Design the trigger of a mains paint sprayer. Sizes are from its pivot line, which crosses above the air barrel.

The barrel is 40 mm across, its axis 14 mm below the pivots, and it is scooped to 37.2 mm at the sides. Its two pivot sockets are 4.44 mm holes, open outward, in faces 33.6 mm apart. A steel pin, 4 x 45 mm, crosses barrel and needle 14.2 mm below the pivots. It must travel with the trigger, and the needle pulls it forward with up to 26 N.

A switch link waits with its flat face 18.5 mm behind the pivots. It is pushed 49 mm below them, and must have moved 1.2 mm when the trigger has swung 4 degrees. Full swing is 14.3 degrees.

An M4 x 22 flow screw lies 63.5 mm below the pivots, with its head to the rear. At full flow, with the trigger at rest, the underside of that head is 18 mm behind the pivots. A coil spring of 11 mm bore, 12.8 mm outside, surrounds it and pushes on its knob.

The finger pulls 55 mm below the pivots, at worst with 100 N. The bottle's lid is 76 mm below. We need 100,000 a year.

A fork round the barrel puts both pivots and both pin ends in one part. I mould it in acetal, which is springy enough for assembly and slides well. Each arm is about 2.3 mm thick and springs out 3 mm, until a 4.2 mm peg drops into its socket.

The pin is held only by grip, so its holes are 3.92 mm, with a tolerance of 0 to -0.07. Side cores form them, and the small windows round the pin's ends.

At 4 degrees a point 49 mm down has moved 3.4 mm. The link needs 1.2 of that, so the stub that pushes it stops 2.2 mm short of the link at rest.

The finger blade is 14 mm wide over most of its length, round in front and hollowed from behind to keep the walls thin. A boss 10.2 mm across stands in the hollow and guides the spring. It takes a heat-set M4 insert, because the knob is turned often, and its hole runs on behind the insert for the screw's end.

The model, in FreeCAD:

```python
"""Trigger. The origin is on the barrel's axis, 35 mm in front of the pivots and 14 mm below them; x runs to the rear and z up."""

import math
import FreeCAD as App
import Part
from FreeCAD import Vector

BARREL_R = 20
PIN_D = 4
PIN_L = 45
PIN_Z = -0.2
PIVOT_X, PIVOT_Z, PIVOT_D, PIVOT_FACE = 35, 14, 4.2, 16.8
TRIGGER_FRONT, TRIGGER_BACK, BOSS_END, STUB_END = 18, 41, 49.5, 51.3
INSERT_D = 5
KNOB_Z = -49.5
STUD_X = 53
STUD_D = 4
STUD_L = 22
BLADE = [(-60, 6.5, 15), (-58.5, 7, 18.3), (-56, 7, 17.8), (-53.5, 7, 13.3), (-50, 7, 12.4), (-42, 7, 12.2),
         (-33, 7, 12), (-28, 7.5, 12.6), (-24, 9.5, 15.3), (-21.5, 11.5, 18), (-18, 13, 19)]  # z, half width, depth
BLADE_POCKET = [(-58, 5, 13.5), (-56.5, 5, 13.5), (-54, 5, 10.6), (-29, 5, 10), (-24.8, 6, 12)]
FORK_SIDE = [(21.5, -21.5), (24.5, -7), (28, 11.5), (35, 18), (41.7, 11), (42.4, -3), (41.5, -19), (41.5, -27), (28, -27)]


def spline(points):
    """A smooth edge through the points."""
    curve = Part.BSplineCurve()
    curve.interpolate(points)
    return curve.toShape()


def arch(origin, up, start, end, depth, full_start, full_end):
    """A half section over a base line along y, with 2 degrees of draft. Fullness 0.15 is an ellipse, 1 nearly square."""
    rise = [depth * (0.55 + 0.45 * full) for full in (full_start, full_end)]
    run = [0.28 * (1 - full) * (end - start) + 0.05 * depth for full in (full_start, full_end)]
    top, lean = 1.6 * depth - sum(rise) / 4, 0.035
    poles = [(start, 0), (start + lean * rise[0], rise[0]), (start + run[0], top),
             (end - run[1], top), (end - lean * rise[1], rise[1]), (end, 0)]
    poles = [origin + Vector(0, y, 0) + up * h for y, h in poles]
    curve = Part.BezierCurve()
    curve.setPoles(poles)
    return Part.Wire([curve.toShape(), Part.makeLine(poles[-1], poles[0])])


def even(rows, count=24):
    """Rows at even steps on smooth curves through the given ones: a loft through uneven rows bulges."""
    steps = [math.hypot(b[0] - a[0], max(abs(v - u) for u, v in zip(a[1:4], b[1:4]))) for a, b in zip(rows, rows[1:])]
    rates = [[(v - u) / h for u, v in zip(a, b)] for a, b, h in zip(rows, rows[1:], steps)]
    inner = [[(p * k + q * h) / (h + k) for p, q in zip(a, b)] for a, b, h, k in zip(rates, rates[1:], steps, steps[1:])]
    slopes, out = [rates[0], *inner, rates[-1]], []
    for i in range(count):
        s, k = i * sum(steps) / (count - 1), 0
        while k < len(steps) - 1 and s > steps[k]:
            s, k = s - steps[k], k + 1
        t, h = s / steps[k], steps[k]
        out.append([(1 + 2 * t) * (1 - t) ** 2 * a + t * (1 - t) ** 2 * h * p + t * t * (3 - 2 * t) * b + t * t * (t - 1) * h * q
                    for a, b, p, q in zip(rows[k], rows[k + 1], slopes[k], slopes[k + 1])])
    return out


def fork_body(grow, taper):
    """What the fork wraps round (grow = 0), or its outside. It widens and drops toward the back, for draft and for the swing."""
    sections = []
    for x, more, drop in ((TRIGGER_FRONT, 0, 0), (TRIGGER_BACK + 2, taper, 3)):
        r = BARREL_R + 0.1 + grow + more
        low = r + 0.35 * grow  # the yoke is thicker than the arms: it carries their pull in torsion
        half = [(r - 3, 21), (r - 2.6, 13), (r - 0.6, 6), (r, 0), (0.87 * low, -0.5 * low - drop / 2), (0.5 * low, -0.87 * low - drop)]
        points = [*half, (0, -low - drop), *[(-y, z) for y, z in half[::-1]]]
        points = [Vector(x, y, z) for y, z in points]
        sections.append(Part.Wire([spline(points), Part.makeLine(points[-1], points[0])]))
    return Part.makeLoft(sections, True)


def blade(rows, ruled=False):
    """The finger blade: round in front, flat behind."""
    sections = []
    for k, (z, w, depth) in enumerate(rows if ruled else even(rows)):
        lean = 0.03 * ((k == 0) - (z == rows[-1][0]))
        up = Vector(-1, 0, lean).normalize()
        sections.append(arch(Vector(TRIGGER_BACK, 0, z), up, -w, w, depth, 0.6, 0.6))
    return Part.makeLoft(sections, True, ruled, False, 8)


def trigger_windows():
    """The hole of the cross pin, and the sunk windows round its ends."""
    pin = Part.makeCylinder(PIN_D / 2 - 0.04, PIN_L, Vector(PIVOT_X, -PIN_L / 2, PIN_Z), Vector(0, 1, 0))
    window = Part.makeBox(4.8, 18, 5.8, Vector(PIVOT_X - 4.8 / 2, PIN_L / 2 - 0.3, PIN_Z - 5.8 / 2))
    window = window.makeFillet(1, [e for e in window.Edges if e.BoundBox.YLength > 1])
    return pin.multiFuse([window, window.mirror(Vector(0, 0, 0), Vector(0, 1, 0))])


# the arms spring over the pivot bosses until their pegs drop in
peg = Part.makeCylinder(PIVOT_D / 2, 4.6, Vector(PIVOT_X, PIVOT_FACE + 1.6, PIVOT_Z), Vector(0, -1, 0))
peg = peg.makeChamfer(0.5, [e for e in peg.Edges if e.BoundBox.YMax < PIVOT_FACE])

side = [Vector(x, -25, z) for x, z in FORK_SIDE]
outline = Part.Wire([
    spline(side[:3]),
    Part.Arc(side[2], side[3], side[4]).toShape(),
    spline(side[4:7]),
    Part.makeLine(side[6], side[7]),
    Part.makeLine(side[7], side[8]),
    Part.makeLine(side[8], side[0]),
])
trigger = Part.Face(outline).extrude(Vector(0, 50, 0))
trigger = trigger.common(fork_body(2.3, 0.4))
trigger = trigger.fuse(blade(BLADE))
trigger = trigger.cut(fork_body(0, 0.3))
trigger = trigger.cut(blade(BLADE_POCKET, True).translated(Vector(0.6, 0, 0)))

# stub that pushes the switch link
corners = [
    Vector(STUB_END - 0.6, -2, -38.6),
    Vector(30.5, -2, -38.9),
    Vector(30.5, -2, -31.3),
    Vector(STUB_END - 0.6, -2, -31.6),
]
outline = Part.Wire([
    Part.makeLine(corners[0], corners[1]),
    Part.makeLine(corners[1], corners[2]),
    Part.makeLine(corners[2], corners[3]),
    Part.Arc(corners[3], Vector(STUB_END, -2, -35), corners[0]).toShape(),
])
stub = Part.Face(outline).extrude(Vector(0, 4, 0))
root = 3.8 / 2
tip = root - 22 * math.tan(math.radians(0.6))
wedge = Part.makePolygon([
    Vector(30.5, -root, -50),
    Vector(30.5 + 22, -tip, -50),
    Vector(30.5 + 22, tip, -50),
    Vector(30.5, root, -50),
    Vector(30.5, -root, -50),
])
stub = stub.common(Part.Face(wedge).extrude(Vector(0, 0, 100)))
trigger = trigger.fuse(stub)

# boss of the flow knob
length = BOSS_END - 29.8
boss = Part.makeCone(5.1, 5.1 + length * math.tan(math.radians(0.8)), length, Vector(BOSS_END, 0, KNOB_Z), Vector(-1, 0, 0))
boss = boss.common(
    blade(BLADE)
    .translated(Vector(0.8, 0, 0))
    .fuse(Part.makeCylinder(6, 10, Vector(TRIGGER_BACK - 1, 0, KNOB_Z), Vector(1, 0, 0)))
)
trigger = trigger.fuse(boss)

# the insert is melted into this hole, and the knob's screw runs on behind it
floor = STUD_X - STUD_L - 0.7
insert_hole = Part.makeCone(
    INSERT_D / 2 - 0.05, STUD_D / 2 + 0.25, BOSS_END - floor, Vector(BOSS_END, 0, KNOB_Z), Vector(-1, 0, 0)
)
trigger = trigger.cut(insert_hole)

trigger = trigger.fuse(peg).fuse(peg.mirror(Vector(0, 0, 0), Vector(0, 1, 0)))
trigger = trigger.cut(trigger_windows())

result = trigger.removeSplitter()
Part.show(result)
```
